To tighten a drive chain, a robot's rear axle bearings are pushed up to 7 mm rearward along an upright wall of 4 mm 5052 aluminium. Each bearing is bolted to a steel plate, 10 mm thick, that lies flat on the wall. This block holds the M8 x 35 cap screw, with a 13 mm head, whose tip pushes on the plate's front edge. At the start that edge lies 14.4 mm behind the block's middle, and the screw points straight at it, parallel to the wall. Chain and wheel together put up to 1.9 kN on the screw. The block stays on the wall for good, in a damp, greasy bay, and 80 are needed a year.

The block is a reaction point for one screw, so a piece sawn from 20 mm square 6061 bar, 30 mm long, does the job. One 20 x 30 face is welded to the wall.

The thread's axis lies 8 mm from that face. There the 13 mm head clears the wall by 1.5 mm, and the tip still bears on the outer 5 mm of the plate. The thread runs through all 20 mm. That leaves 4.4 mm of tip at the start and 10.6 mm under the head, enough for the 7 mm of travel.

The load tips the block with 1.9 kN x 8 mm = 15 N m, or under 0.8 kN on each of two welds 20 mm apart. The thread is drilled and cut before welding, because afterward the wall, 8 mm from its axis, is in the way of a drill chuck. If the heat has drawn it, an M8 tap in a socket less than 16 mm across clears it.

The part in CadQuery (millimetres):

```python
"""Jack block."""

import cadquery as cq

BAR = 20
JACK_SCREW = (8, 35)
JACK_OFFSET = 8
JACK_BLOCK_H = 30


def make_jack_block():
    """Its face toward -y is welded to a wall of the chain bay."""
    return (
        cq.Workplane("XY")
        .box(BAR, BAR, JACK_BLOCK_H)
        .cut(
            cq.Workplane("YZ", origin=(-BAR / 2, JACK_OFFSET - BAR / 2, 0))
            .circle(JACK_SCREW[0] / 2)
            .extrude(BAR)
        )
    )


result = make_jack_block()
```
